In the bay of a welding cart, an upright divider keeps a sliding wire feeder away from an electrical cabinet, and props the table. It stands on a steel shelf and meets a table beam 586 mm above it, which may press down with up to 1,500 N. Measured back from the cart's front face, the feeder covers 60 to 560 mm and passes 10.5 mm from the divider, with a latch, 94 mm above the shelf, that reaches 8 mm out of it; another box begins at 585 mm. The cabinet, 6.5 kg, stands against the other side and has two M6 threads at 160 and 340 mm, 470 mm above the shelf. The cart is used indoors, and 150 are built a year.

The feeder passes so close that the divider has to be flat, without folds or ribs on that side. That leaves thickness to carry the table's load.

As a plain column 500 mm wide and 586 mm high, a 2 mm sheet buckles at π² × 210,000 × 333 / 586² = 2.0 kN, above the 1.5 kN asked. A 1.5 mm sheet would buckle at 0.85 kN. So I take 2 mm DC01, laser cut and welded to shelf and beam, then powder coated with the cart.

It runs from 60 to 560 mm, the feeder's full depth, and ends 25 mm before the next box. Two 6.6 mm holes take the screws that steady the cabinet; low button heads stand 3.3 mm out and stay clear of the feeder: its side is 10.5 mm away, and its latch passes 376 mm below them.

The part in FreeCAD (millimetres):

```python
"""Partition, laid flat: x runs back from the cart's front face, y up from the ground under the castors; the shelf's top is at y = 430."""

import FreeCAD as App
import Part
from FreeCAD import Vector

HEIGHT = 900
CASTOR = 125
CASTOR_PAD = 8
FLOOR_T = 3
SHEET = 2
DECK = CASTOR + CASTOR_PAD + FLOOR_T
FLAT_TUBE = 20
SHELF = 428
PARTITION_Y = (60, 560)
INTERFACE_AT = (200, 250)
CLEAR = {2.5: 2.9, 3: 3.4, 4: 4.5, 5: 5.5, 6: 6.6, 8: 9}
UP = Vector(0, 0, 1)


def pierce(shape, r, points, along, length=12):
    """Cut holes through a sheet."""
    for p in points:
        shape = shape.cut(Part.makeCylinder(r, length, Vector(*p) - along * (length / 2), along))
    return shape


INTERFACE_SCREWS = [(INTERFACE_AT[1] + y, 900) for y in (-90, 90)]
corners = (PARTITION_Y[0], SHELF + SHEET, PARTITION_Y[1], DECK + HEIGHT - FLAT_TUBE)
t = SHEET
holes = [(*p, CLEAR[6] / 2) for p in INTERFACE_SCREWS]

x0, y0, x1, y1 = corners
panel = Part.makeBox(x1 - x0, y1 - y0, t, Vector(x0, y0, 0))
for x, y, r in holes:
    panel = pierce(panel, r, [(x, y, 0)], UP)

result = panel
Part.show(result)
```
